- Cuts the insulation of flexible copper wire to a set depth, working against an identical blade opposite.
- Wires: 2.1 to 4.1 over the insulation, with copper of 0.5 to 2.5 mm².
- Datum: the wire's axis.
- Each blade sits on a slide that moves 10 toward the wire. A motor can stop it anywhere on the way.
- With the slide open, two fitted bolts of 4 pass the blade 34 and 50 from the datum.
- The flat faces of the two blades pass each other with 0.05 between them.
- The packing above and below is 12 wide.
- Slide force: at most 380 N.
- 48 a year. Blades are changed when blunt.

One blade has to suit every size, so its edge is a V of 90° and not a round notch. Two opposed Vs leave a square hole that shrinks evenly about the wire. With each root 1.4 mm from the axis, a core of 2 mm just fits. Open, the root stands 10 mm off, so the full stroke would bring it to the axis and every size lies within reach.

The arms of the V reach 5 mm beyond the root, which gathers a wire that stands a little off centre. The V is bevelled at 30° from one side only. That keeps the edge on the flat face, where the partner passes.

The blade is 12 mm wide, 52 mm long and 1.5 mm thick. Even the whole 380 N on two bolts presses the holes with only 32 N/mm².

It is O1 gauge plate, laser-cut, reamed to 4 mm for the bolts and hardened. The face and bevels are then ground.

The model, in CadQuery:

```python
"""Stripping blade. The root of its edge is at the origin and its flat face on z = 0; with the slide open, the wire's axis stands at x = 10."""

import math
import cadquery as cq

BLADE_Y = 42
BLADE_W = 12
BLADE_T = 1.5
BLADE_V = 5
BLADE_BEVEL = 30
BLADE_HOLES = 16
STRIP_OPEN = 10
BLADE_BOLT = 4

gap = STRIP_OPEN

lean = BLADE_T / math.tan(math.radians(BLADE_BEVEL)) * math.sqrt(2)
back = gap - BLADE_Y - BLADE_HOLES / 2 - 7

notch = (
    cq.Workplane("XY")
    .polyline([(0, 0), (BLADE_W, -BLADE_W), (BLADE_W, BLADE_W)])
    .close()
    .workplane(offset=BLADE_T)
    .polyline([(-lean, 0), (-lean + BLADE_W, -BLADE_W), (-lean + BLADE_W, BLADE_W)])
    .close()
    .loft()
)

knife = (
    cq.Workplane("XY", origin=(back, 0, 0))
    .box(BLADE_V - back, BLADE_W, BLADE_T, centered=(False, True, False))
    .cut(notch)
    .faces(">Z")
    .workplane(origin=(gap - BLADE_Y, 0, BLADE_T))
    .rarray(BLADE_HOLES, 1, 2, 1)
    .hole(BLADE_BOLT)
)

result = knife
```
